Three M3 tie rods hold a robot hand's palm together. Design the piece that closes the palm end of each rod; we need 15 a year. Take the palm's outer face as datum. Below it come a 2 mm aluminium plate with a 4.4 mm hole, a 4 mm spacer with a 4.2 mm bore and 5.5 mm outside diameter, and then the frame, whose hole is only 3.4 mm. The rod's end stands 2 mm below the datum. A nut under the frame pulls the stack together with about 500 N. The piece should also centre plate and spacer on the rod. Objects are pressed against this palm, so nothing may stand more than 2 mm above it or have a sharp edge. Indoors, handled often.

The piece has to pull on the rod and centre two parts, so I make it a sleeve nut, turned in C360 brass and nickel-plated. A 4.1 mm barrel passes plate and spacer. It is 5.5 mm long in a 6 mm stack, so it stops 0.5 mm short of the frame and the nut clamps the stack, not the barrel.

The M3 thread is blind and 4.4 mm deep, of which the rod fills 3.5 mm. The round head gives a spanner no hold, and a rod that turns in it would change that depth. So the rod is first fixed in the thread with threadlocker, and once this has cured, the rod itself is held while the nut is tightened. Round the thread remain π/4 x (4.1² - 3²) = 6.1 mm2 of brass, so 500 N give 82 MPa. The 5.5 mm head matches the spacer and bears on the plate round its hole. It is 1.6 mm high, with a 0.5 mm chamfer where hands and objects touch it. A 0.3 mm chamfer leads the barrel in.

The part in FreeCAD (millimetres):

```python
"""Rod head. Sleeve nut on the palm end of a tie rod; its barrel centres plate and spacer."""

import FreeCAD as App
import Part
from FreeCAD import Vector

PITCH = {2: 0.4, 2.5: 0.45, 3: 0.5, 4: 0.7, 5: 0.8}
LEAD_IN = 0.3
ROD_HEAD_D = 5.5
ROD_HEAD_H = 1.6
ROD_HEAD_EDGE = 0.5
BARREL_D = 4.1
BARREL_L = 5.5
BARREL_THREAD_DEPTH = 4.4


def tap_drill_depth(d, depth):
    return depth + 1.6 * PITCH[d]


def tapped_hole(d, depth):
    """The hole's volume, from its mouth at the origin up along z."""
    core, deep = (d - PITCH[d]) / 2, tap_drill_depth(d, depth)
    thread = Part.makeCylinder(d / 2, depth)
    drill = Part.makeCylinder(core, deep - depth, Vector(0, 0, depth))
    tip = Part.makeCone(core, 0, 0.6 * core, Vector(0, 0, deep))
    return thread.multiFuse([drill, tip]).removeSplitter()


head = Part.makeCylinder(ROD_HEAD_D / 2, ROD_HEAD_H)
top_edge = [e for e in head.Edges if e.BoundBox.ZMin > ROD_HEAD_H - 0.01]
head = head.makeChamfer(ROD_HEAD_EDGE, top_edge)

barrel = Part.makeCylinder(BARREL_D / 2, BARREL_L, Vector(0, 0, -BARREL_L))
end_edge = [e for e in barrel.Edges if e.BoundBox.ZMax < -BARREL_L + 0.01]
barrel = barrel.makeChamfer(LEAD_IN, end_edge)

head = head.fuse(barrel).removeSplitter()
hole = tapped_hole(3, BARREL_THREAD_DEPTH).translated(Vector(0, 0, -BARREL_L))

result = head.cut(hole).removeSplitter()
Part.show(result)
```
